A floor robot of 3.55 kg needs grip on tiles, wood, short carpet and wet floors, and has to climb door sills. This note covers the tyre.

The wheel is ABS. Its rim is 17 mm wide and tapers from 63 mm across at the inboard face to 62.3 at the outboard one. The axle runs 35 mm above the floor. The housing leaves a radius of 37 mm with the wheel up and 35.8 mm as the wheel swings down on its arm, at least 1.2 mm beyond the rim on the inboard side, and 0.8 mm on the outboard side.

Each tyre carries up to 17 N and passes on up to 0.6 N m, in both directions. It must not creep on the rim, mark the floor or thump as it rolls. There are two on each robot, 100,000 a year.

Creep on the rim is the first risk, since a stretched-on ring would rely on friction alone. I mould TPU directly over the ABS wheel, where it bonds. That also saves a fitting step, and the rim's taper lets the wheel leave its mould.

The outside is 70 mm to suit the axle's height, so the TPU is 3.5 to 3.9 mm thick. It is as wide as the rim, which keeps the narrow gaps at both sides free.

The tread has two rows of 24 blocks. Grooves 2.4 mm wide and 1.6 mm deep give edges that catch a sill and let water out, and leave at least 1.9 mm of TPU beneath. The rows are offset by half a pitch, so a groove in one always lies beside a block in the other and the wheel rolls evenly. The mould parts between the rows, so each half pulls straight off its own grooves. The outer edges are bevelled by 0.8 mm.

The model, in FreeCAD:

```python
"""Tyre."""

import math
import FreeCAD as App
import Part
from FreeCAD import Vector

STEEP = 1.2  # degrees on short moulded walls
TYRE_R = 35
RIM_R = 31.5
TYRE_W = 17
TREADS = 24


def turned(profile):
    """The profile (r, z) revolved about the Z axis."""
    points = [Vector(r, 0, z) for r, z in profile]
    face = Part.Face(Part.makePolygon(points + points[:1]))
    return face.revolve(Vector(0, 0, 0), Vector(0, 0, 1), 360)


tyre = turned([
    (RIM_R, 0),
    (TYRE_R - 0.8, 0),
    (TYRE_R, 0.8),
    (TYRE_R, TYRE_W - 0.8),
    (TYRE_R - 0.8, TYRE_W),
    (RIM_R - TYRE_W * math.tan(math.radians(STEEP)), TYRE_W),
])

grooves = []
for row, z in enumerate((0, TYRE_W / 2)):  # two staggered rows of tread blocks
    groove = Part.makeBox(2.6, 2.4, TYRE_W / 2, Vector(TYRE_R - 1.6, -1.2, z))
    for k in range(TREADS):
        angle = 360 * (k + 0.25 + row / 2) / TREADS
        grooves.append(groove.rotated(Vector(0, 0, 0), Vector(0, 0, 1), angle))

result = tyre.cut(grooves).removeSplitter()
Part.show(result)
```
